Below the boiler of a diffusion pump hang its electric heaters. They need a wall round them, on which the pump can also stand before it is installed.
- The boiler plate above is mild steel, 472 mm across. Its underside is the datum. A spigot 465.6 across and 2 high locates the wall.
- A cover 462 across closes the heater space. Its screw heads reach 77.6 below the datum and must not touch the ground.
- Heaters are changed from below, so the foot stays open.
- Two wiring conduits, 25 outside, enter side by side from the foreline side. They are parallel, 60 apart, with their axes 38 below the datum.
- The standing pump weighs up to 200 kg.
- The upper edge may reach 300 °C. There is no vacuum here.
- Quantity: 150 a year.

This is a plain ring of S235, the same steel as the boiler plate, so the two grow together when hot. It is laser-cut flat with its two holes, rolled, and welded along the seam.

The ring is 472 outside with a 3 mm wall, so it lies flush with the plate's rim and slips over the spigot with 0.2 mm to spare all round. Strength does not set the wall: 200 × 9.81 / (π × 469 × 3) = 0.4 MPa.

At 88 high it ends 86 below the datum, which keeps the cover's screw heads 8.4 mm off the ground.

The conduits run parallel, but the holes point at the pump's axis, 7.4° away from them. A 25 mm tube at that angle through a 3 mm wall needs 25.6 mm. The holes are therefore 25.8.

The part in FreeCAD (millimetres):

```python
"""Skirt. Z = 0 is its foot and Z points up; the datum, the boiler plate's underside, is at Z = 86. The foreline side is -X."""

import math

import FreeCAD as App
import Part
from FreeCAD import Vector


def polar(radius, angle, z=0):
    return Vector(radius * math.cos(math.radians(angle)), radius * math.sin(math.radians(angle)), z)


SKIRT_R, SKIRT_T, SKIRT_H = 236, 3, 88
CONDUIT_Y = 30
CONDUIT_Z = 48
CONDUIT_HOLE = 25.8
CONDUIT_ANGLE = math.degrees(math.asin(CONDUIT_Y / (SKIRT_R - SKIRT_T / 2)))


def ring(d, bore, length):
    return Part.makeCylinder(d / 2, length).cut(Part.makeCylinder(bore / 2, length))


skirt = ring(2 * SKIRT_R, 2 * (SKIRT_R - SKIRT_T), SKIRT_H)
for side in (-1, 1):
    skirt = skirt.cut(
        Part.makeCylinder(
            CONDUIT_HOLE / 2,
            SKIRT_R + 1,
            Vector(0, 0, CONDUIT_Z),
            polar(1, 180 + side * CONDUIT_ANGLE),
        )
    )

result = skirt
Part.show(result)
```
